To set a robot arm's joints to zero, a fitter lines up small notched steel plates on either side of a joint. Each plate needs a base that lifts it into view.

- Plate: 22 × 10 × 1.5 mm, held by two M3 screws 14 mm apart, which also pass through the base.
- Seat: a milled flat on a round casting, at least 27 mm wide along the screw line and sunk 1 to 2 mm below the rim. The plate must lie at least 3 mm above the rim, to be seen.
- The screw line runs along the rim, 7.5 mm from the edge of the joint on the nearest seat; nothing may cross that edge.
- No load but a knock from a hand or rag. Painted like the casting.
- Five on each robot, 1,500 a year, all alike but for the paint: four are red and one is black.

With flats up to 2 mm deep, the plate needs 5 mm under it to lie 3 mm above the rim, and 5 mm is a common sheet thickness. So the whole piece is one laser cut in 5052 aluminium, with nothing to machine, which suits 1,500 small pieces a year. It is light, and it doesn't rust where the paint gets chipped.

It measures 26 × 12 mm and so shows a 2 mm border at the plate's ends and 1 mm along its sides. Half its width is 6 mm, which keeps it 1.5 mm back from the nearest joint edge. The corners have R1.

The two holes are 4 mm, wide for M3. The plate carries the mark and finds its place on the screws; the block only has to let them through, paint included.

The part in CadQuery (millimetres):

```python
"""Zero block."""

import cadquery as cq


def pair(spacing):
    return [(-spacing / 2, 0), (spacing / 2, 0)]


ZERO_BLOCK = (26, 12, 5)
ZERO_HOLES = pair(14)

width, height, thickness = ZERO_BLOCK

result = (
    cq.Workplane("XY")
    .box(width, height, thickness, centered=(True, True, False))
    .edges("|Z")
    .fillet(1)
    .faces(">Z")
    .workplane(origin=(0, 0, thickness))
    .pushPoints(ZERO_HOLES)
    .hole(4)
)
```
